A toy tyrannosaur needs a right arm that hangs down in front and swings forward by 83° when the toy is folded. Make 200,000 a year.

Interfaces, in mm out from the toy's middle plane unless said otherwise:
- The chest has a 4.2 bearing hole from 6.25 to 11.65.
- Round that hole, open to the outside and reaching in to 9.6, runs a curved slot between radii 1.65 and 4.7. With the toy upright it starts 40° below level at the rear, passes underneath, and ends 28° above level at the front.
- A 2.0 knurled pin, 9 long with a 5.2 head, enters from inside. Its head lies against the 6.2 plane.
- The neighbouring shell starts at 16.7, except for a ledge that reaches in to 12.3 under the hand and lifts the arm as the toy is folded.
- The claw should reach about 23 from the shoulder's axis, some 40° below level at the front.

The arm must not pass either end of its swing when a child puts 15 N on the claw.

The arm has to be bearing, stop and sculpture at once, so it is a single ABS injection moulding, parted along its middle.

Its hub is 4.05 mm across and runs in the 4.2 mm hole. A bore 9.1 mm deep grips the whole length of the knurled pin, whose head keeps the arm from being pulled out. The pin also stiffens the hub, whose own wall is only about 1 mm.

A curved key behind the shoulder runs in the chest's slot. It spans 85° of the slot's 168°, which leaves the 83° of swing and stops the arm at both ends. On the claw, 15 N × 23 mm makes 345 N mm. At the key's mean radius of 3.2 mm that is about 108 N on 2.3 × 1.75 mm, or 27 MPa.

The arm is at most 4.6 mm thick about a plane 14.2 mm out, so it stays just inside the shell's wall at 16.7, while its hand lies over the ledge that lifts it.

CAD program (build123d, mm):

```python
"""Right arm, as it hangs in the upright toy: x to the rear, y up, z toward the toy's middle plane.
The origin is on the shoulder's axis, 14.2 out from that plane. The left arm, from which it is mirrored, is drawn with z outward.
"""

import math
from functools import cache
from build123d import *

DRAFT = 1
PIN_TIGHT = 1.97
LEAD_IN = 0.3  # at the mouths of pin holes
PITCH = 40  # degrees below level at which the key's rear end stands
ARM_Y = 14.2
ARM = [((-2.5, 3.6), (2, -3), 1.7), ((-6, 1.6), (0, -4.8), 1.9), ((-7.6, -2.2), (-1.6, -8.2), 1.7), ((-11.4, -2.2), (-5.5, -8.4), 2.3), ((-14.2, -5.8), (-9.6, -10), 1.5), ((-17.8, -5.8), (-11.8, -12), 1.8), ((-20.4, -9), (-15.4, -11.6), 1.7), ((-19.9, -12.8), (-16, -13), 1.4), ((-18.2, -14.8), (-16.4, -14.4), 0.9)]  # front edge, back edge, half thickness
SHOULDER_D, SHOULDER_T, SHOULDER_BORE, FINGERS, ELBOW = 9.6, 4, 1.1, [(-14.6, -12.7, 1.3), (-12.5, -11.5, 1.2)], (-2.6, -7.2, 1.5)
KEY_R, KEY_ANGLE, KEY_END = (1.9, 4.3), 85, 4.3  # a curved key behind the shoulder runs in a slot of the chest
JOURNAL_D = 4.05
JOURNAL_Y = 6.2


def polar(radius, angle, about=(0, 0)):
    return (about[0] + radius * math.cos(math.radians(angle)), about[1] + radius * math.sin(math.radians(angle)))


def peg(at, d, z0, z1, draft=DRAFT):
    """A round boss or hole along z, d across at z0, that narrows toward z1."""
    place, height = Plane((*at, z0), z_dir=(0, 0, z1 - z0)), abs(z1 - z0)
    return Solid.make_cone(d / 2, d / 2 - height * math.tan(math.radians(draft)), height, place) if draft else Solid.make_cylinder(d / 2, height, place)


def stretches(lines, blends):
    """The straight runs and the blends along a set of polylines, each as the shares that its poles take of the corners."""
    count = len(lines[0])
    steps = [sum(math.dist(line[k], line[k + 1]) for line in lines) / len(lines) for k in range(count - 1)]
    blends, out = [0, *blends, 0], []
    for k, step in enumerate(steps):
        start, end = (min(b / step, 0.5) for b in blends[k : k + 2])
        if start + end > 0.9:
            start = end = 0.5
        if start:
            out.append([last, {k: 1}, {k: 1 - start, k + 1: start}])
        last = {k: end, k + 1: 1 - end}
        if start + end < 1:
            out.append([{k: 1 - start, k + 1: start}, last])
    return out


def flattened(row, axis=0):
    """An end row moved along that axis into one plane."""
    points = [Vector(p) for p in row]
    middle = sum(points, Vector()) / len(points)
    normal = sum(((a - middle).cross(b - middle) for a, b in zip(points, points[1:] + points[:1])), Vector())
    way = Vector(*(k == axis for k in range(3)))
    return [tuple(p - way * ((p - middle).dot(normal) / way.dot(normal))) for p in points]


def faceted(rows, along, across):
    """A body lofted through rows of corners, flat at both ends and between its first and last corners.
    along and across: how far the crease at each inner row and at each inner corner is blended; 0 leaves it sharp, and a large blend gives a flowing curve."""
    rows = [[Vector(p) for p in row] for row in (flattened(rows[0]), *rows[1:-1], flattened(rows[-1]))]
    plain = [[tuple(p) for p in row] for row in rows]
    lengthwise, crosswise = stretches(list(zip(*plain)), along), stretches(plain, across)
    nets = [[[[sum((rows[i][j] * (s * t) for i, s in a.items() for j, t in b.items()), Vector()) for b in cross] for a in run] for cross in crosswise] for run in lengthwise]
    edge = lambda poles: Edge.make_line(*poles) if len(poles) == 2 else Edge.make_bezier(*poles)
    shut = [Edge.make_line(rows[k][0], rows[k][-1]) for k in (0, -1)]
    ends = [Face(Wire([*(edge(net[k]) for net in nets[k]), shut[k]])) for k in (0, -1)]
    base = Face(Wire([*(edge([poles[k] for poles in strip[k]]) for strip in nets for k in (0, -1)), *shut]))
    return Solid(Shell([*(Face.make_bezier_surface(net) for strip in nets for net in strip), *ends, base])).fix()


def sector(about, radii, start, sweep):
    """A part of a ring, clockwise from the angle start."""
    with BuildSketch() as outline:
        with BuildLine():
            inner, outer = (ThreePointArc(*(polar(r, start - sweep * share, about) for share in (0, 0.5, 1))) for r in radii)
            Line(inner @ 0, outer @ 0)
            Line(inner @ 1, outer @ 1)
        make_face()
    return outline.sketch


def shoulder_bore():
    mouth = JOURNAL_Y - ARM_Y
    return peg((0, 0), PIN_TIGHT, mouth, SHOULDER_BORE, 0).fuse(peg((0, 0), PIN_TIGHT + 2 * LEAD_IN, mouth, mouth + LEAD_IN + 0.1, 45))


@cache
def make_left_arm():
    across = lambda a, b, h: [(a[0] + (b[0] - a[0]) * s, a[1] + (b[1] - a[1]) * s, h * t) for s, t in ((0, 0), (0.04, 0.6), (0.3, 1), (0.7, 1), (0.96, 0.6), (1, 0))]
    with BuildPart() as part:
        add(faceted([across(*row) for row in ARM], [3] * (len(ARM) - 2), [3] * 4))
        mirror(about=Plane.XY)
        with BuildSketch(Plane.XZ) as disc:
            Polygon((0, -SHOULDER_T / 2), (SHOULDER_D / 2 - 0.1, -SHOULDER_T / 2), (SHOULDER_D / 2, 0), (SHOULDER_D / 2 - 0.1, SHOULDER_T / 2 + 0.2), (0, SHOULDER_T / 2 + 0.2), align=None)
            fillet(disc.vertices().group_by(Axis.X)[1], 0.7)
        revolve(axis=Axis.Z)
        for x, y, r in (*FINGERS, ELBOW):
            with Locations((x, y)):
                Sphere(r)
        add(peg((0, 0), 2 * KEY_R[1] + 0.2, -1, -SHOULDER_T / 2 - 0.4, 0))
        extrude(Pos(0, 0, -SHOULDER_T / 2) * sector((0, 0), KEY_R, -PITCH, KEY_ANGLE), amount=KEY_END - SHOULDER_T / 2, dir=(0, 0, -1))
        add(peg((0, 0), JOURNAL_D, -SHOULDER_T / 2, JOURNAL_Y - ARM_Y, 0.5))
        add(shoulder_bore(), mode=Mode.SUBTRACT)
    return part.part


piece = make_left_arm()
plane = Plane.XY

with BuildPart() as part:
    mirror(piece, about=plane)

result = part.part
```
